- Tightens a wire clamp in a 100 A switch; the fitter turns it with a size 2 cross driver at 2 Nm and again every year.
- Datum: front face of the copper tail on which the screw's end stands; heights forward from there, mm.
- It turns in place and draws a tapped steel cage forward. The cage's M5 × 0.8 thread lies between 0.5 and 4.65 when open, and between 8.3 and 12.45 when closed.
- A plastic cover keeps it in: pocket 8.4 across, from 14.4 to 16.2, then a 6.6 hole for the driver.
- Indoors, next to silvered copper.
- 360,000 needed each year.

At 2 Nm an M5 screw pushes with about 2 / (0.2 × 0.005) = 2 kN, or roughly 140 MPa in its core. I choose boron bolt steel, cold headed with its recess, thread rolled, hardened to 30 HRC and zinc plated. Heading and rolling waste no metal at this quantity.

The shank is 13.3 long with thread to 12.5, just past the cage's furthest position at 12.45, so the thread ends short of the head as rolling needs. The end is coned to a 3.8 flat. This starts it easily in the cage and spreads 2 kN over 11 mm² of copper, about 180 MPa.

The head is 8 across and 2.7 high. Its top stands at 16.0, 0.2 under the cover's seat, and it cannot pass the 6.6 hole, so it stays captive. The recess is size 2 type Z, 2.3 deep near the middle and 1.2 at the arms' ends.

The model, in FreeCAD:

```python
"""Terminal screw."""

import FreeCAD as App
import Part
from FreeCAD import Vector

SCREW_D = 5
SCREW_L = 13.3
HEAD_D = 8
HEAD_H = 2.7
RECESS = [(1.7, 2.3), (2.7, 1.2)]  # reach of the arms, depth


def polygon_face(points):
    return Part.Face(Part.makePolygon(points + points[:1]))


def screw_profile(shank):
    """Half section of the terminal screw, from the middle of its tip to the bottom of its recess."""
    r, flat, rim, top, deep = shank / 2, 1.9, HEAD_D / 2, SCREW_L + HEAD_H, RECESS[0][1]
    return [(0, 0), (flat, 0), (r, r - flat), (r, SCREW_L), (rim - 0.3, SCREW_L), (rim, SCREW_L + 0.3), (rim, top - 0.6),
            (rim - 0.3, top - 0.2), (rim - 0.9, top), (2, top), (1.2, top - 0.7), (1.2, top - deep), (0, top - deep - 0.4)]


def recess_outline(reach):
    """A size 2 type Z cross recess: four arms, with a short ray between each two."""
    arm = [reach - 0.5j, reach + 0.5j, 1.2 + 0.5j, 0.6 * reach * (1 + 1j), 0.5 + 1.2j]
    return [((p * 1j ** k).real, (p * 1j ** k).imag) for k in range(4) for p in arm]


profile = polygon_face([Vector(x, 0, z) for x, z in screw_profile(SCREW_D)])
screw = profile.revolve(Vector(0, 0, 0), Vector(0, 0, 1), 360)
for reach, deep in RECESS:
    outline = polygon_face([Vector(x, y, SCREW_L + HEAD_H) for x, y in recess_outline(reach)])
    screw = screw.cut(outline.extrude(Vector(0, 0, -deep)))

result = screw.removeSplitter()
Part.show(result)
```
